- Covers the waist motor and the cable plugs at the back of a robot's turret.
- It sits on a flat, sloping seat. Datum: a point on the seat's middle line; distances run backward from it.
- Eight M4 threads in the seat: at 115, 220 and 330 mm, each 84 mm to both sides; at 383 mm, 36 mm to both sides.
- The motor, up to 128 mm wide, rises slanting through the seat. Its rear corners stand 54 mm high at 312 mm, 84 mm at 287 mm and 100 mm at 257 mm.
- A stop rib ends at 74 mm; stay behind it.
- The upper arm swings past 96 mm from the middle.
- Taken off for service with a hex key. No load but knocks.
- IP40, oil mist, 800 a year.

Sheet metal would need several bends and welded corners for this wedge shape. At 800 a year a mould pays better, so the hood is flame-retardant ABS with walls of about 3 mm.

The hood follows the slanting motor: 298 × 156 mm at its foot, only 71 × 148 mm at its top, and 111.5 mm high. The inside roof lies at 108.5 mm, which leaves 8 mm over the motor's highest corner. All walls lean inward, so the part draws straight off its core with no slides.

A 4 mm brim carries the screws outside the walls, where a hex key reaches them from above. M4 × 10 screws then hold by 6 mm. The brim is 180 mm wide, so it stays 6 mm clear of the swinging arm, and it starts at 76 mm, behind the stop rib. The top edge is rounded by 9 mm, and the inside corners are rounded too.

CAD program (CadQuery, mm):

```python
"""Waist hood."""

import math
import cadquery as cq

COVER_WALL = 3
COVER_ROUND = 1.5
CLEAR = {3: 3.4, 4: 4.5, 5: 5.5, 6: 6.6, 8: 9, 10: 11, 14: 15.5}
HOOD_BRIM, HOOD_FOOT, HOOD_TOP, HOOD_H = (-390, -76, 90, 50, 40), (-377, -79, 78, 26), (-283, -212, 74, 26), 112  # from, to, half width, corner
HOOD_SCREWS = [(s, side * v) for side in (1, -1) for s, v in ((-383, 36), (-330, 84), (-220, 84), (-115, 84))]

COVER_LUG = 4  # thickness under a screw's head


def oblong(z, u0, u1, half, r, r1=None, inset=0):
    """A rounded rectangle at height z."""
    r1 = (r1 or r) - inset
    r = r - inset
    u0, u1, half = u0 + inset, u1 - inset, half - inset
    m, m1 = (k * (1 - math.sqrt(0.5)) for k in (r, r1))
    return (
        cq.Workplane("XY", origin=(0, 0, z))
        .moveTo(u0, r - half)
        .threePointArc((u0 + m, m - half), (u0 + r, -half))
        .lineTo(u1 - r1, -half)
        .threePointArc((u1 - m1, m1 - half), (u1, r1 - half))
        .lineTo(u1, half - r1)
        .threePointArc((u1 - m1, half - m1), (u1 - r1, half))
        .lineTo(u0 + r, half)
        .threePointArc((u0 + m, half - m), (u0, half - r))
        .close()
        .val()
    )


def layered(*wires):
    """A solid through outlines."""
    return cq.Workplane(obj=cq.Solid.makeLoft(list(wires), True))


def hood(inset):
    rows = [
        oblong(h, s0 + 1.3 * inset, s1 - 1.6 * inset, half - inset, r - inset)
        for h, (s0, s1, half, r) in ((0, HOOD_FOOT), (HOOD_H, HOOD_TOP))
    ]
    above = cq.Workplane("XY", origin=(0, 0, HOOD_H - 0.5 - inset)).rect(1000, 1000).extrude(50)
    return layered(*rows).cut(above).faces(">Z").edges().fillet(9 - inset)


skin = layered(oblong(0, *HOOD_BRIM), oblong(COVER_LUG, *HOOD_BRIM, inset=0.3)).union(hood(0))
brim_top = skin.faces().filter(lambda f: abs(f.Center().z - COVER_LUG) < 0.1).val()
skin = skin.newObject(brim_top.innerWires()[0].Edges()).fillet(COVER_ROUND)

pin_r = CLEAR[4] / 2 + 0.1
pin = cq.Solid.makeCone(pin_r, pin_r - 0.15, COVER_LUG + 2, cq.Vector(0, 0, -1))
cover_pins = cq.Workplane("XY").pushPoints(HOOD_SCREWS).eachpoint(lambda loc: pin.moved(loc))

result = skin.cut(hood(COVER_WALL)).cut(cover_pins)
```
